- By this part an operator draws an exchangeable pipetting head out of its machine, with four fingers and no tools. It also passes on the push that seats the head.
- Datum: the head's end face, 90 mm wide and 46 mm high; positions from its middle and its underside. Above this face the head stands 6 mm further back.
- A knob's 5 mm shank passes at 55 mm to the rear, 29 mm up. A boss round it, 10.2 mm across and with its middle 1 mm further forward, presses toward the head with 500 N.
- The machine's side plate lies 0.5 mm behind the datum plane there and must not be touched, or the head would not seat.
- A door closes 15 mm in front of the datum.
- The head block is aluminium and can be tapped at 39 mm each side, 20 mm up.
- Gloved hands, wiping; 300 a year.

With the door 15 mm away there is no room for a bow handle. The grip is a hooked section instead: a 4 mm plate against the head, a shelf 14 mm out, and a lip 3 mm thick that rises from it. Fingers reach down behind the lip, into a gap 14 mm deep. It is 17 mm wide, but 11 mm in its lowest 2 mm, beside the head's end face.

The plate runs 14.8 mm past the head's rear edge as an ear, with a 5.5 mm hole for the knob's shank. The ear stays in the plane of the end face, so it keeps its 0.5 mm from the side plate and all the knob's push reaches the head. There, 500 N x 10 mm bends it; the 31 x 4 mm plate alone would see 5000/83 = 60 MPa, and shelf and lip help.

The section is constant over its 105 mm, but for the lip's rounded ends, so it is milled from 6061 bar. Two M3 screws hold it.

Square edges on the lip, where the fingers pull, could cut gloves and skin. So its top edges and its ends are rounded by 1 mm, which leaves 1 mm of its 3 mm flat.

CAD program (CadQuery, mm):

```python
"""Head grip. Four fingers hook behind its lip to draw the head out; its ear stands off the side plate, so that the knob's push seats the head.

The head's end face lies at x = 60, and x points away from the head; y runs to the rear from the face's middle, and z up from its underside.
"""

import cadquery as cq

SIDES = (-1, 1)
KNOB_Y = 55
KNOB_Z = 29
PLATE_X = (54.5, 59.5)
HEAD_HALF = (54, 45)
HEAD_END = PLATE_X[1] + 0.5
MARGIN_Y = 39
HEAD_GRIP_T, HEAD_GRIP_Z, HEAD_GRIP_OUT, HEAD_GRIP_LIP = 4, (13, 44), 14, (3, 58, 1)  # the lip: thick, top, radius of its edges
CLEARANCE = {2: 2.4, 2.2: 2.5, 3: 3.4, 4: 4.5, 5: 5.5, 6: 6.6}

HEAD_GRIP_SCREWS = [(s * MARGIN_Y, 20) for s in SIDES]

HEAD_GRIP_Y = (-HEAD_HALF[1], KNOB_Y + 4.8)

x0, x1, t, (z0, z1), (lip, top, r) = HEAD_END, HEAD_END + HEAD_GRIP_OUT, HEAD_GRIP_T, HEAD_GRIP_Z, HEAD_GRIP_LIP
y0, y1 = HEAD_GRIP_Y
section = [(x0, z0), (x0 + t, z0), (x0 + t, z1 - t), (x1 - lip / 2, z1 - t), (x1 - lip / 2, z1), (x0, z1)]  # plate and shelf, which ends inside the lip

hook = (
    cq.Workplane("XY", origin=(x1 - lip, y0, z1 - t))
    .box(lip, y1 - y0, top - (z1 - t), centered=False)
    .edges("|Z or >Z")
    .fillet(r)  # the lip's top and ends, where fingers pull
)
plate = cq.Workplane("XZ", origin=(0, y1, 0)).polyline(section).close().extrude(y1 - y0)
holes = (
    cq.Workplane("YZ", origin=(HEAD_END, 0, 0))
    .pushPoints([(KNOB_Y, KNOB_Z)])
    .circle(CLEARANCE[5] / 2)
    .extrude(HEAD_GRIP_T)
    .pushPoints(HEAD_GRIP_SCREWS)
    .circle(CLEARANCE[3] / 2)
    .extrude(HEAD_GRIP_T)
)
grip = hook.union(plate).cut(holes)

result = grip
```
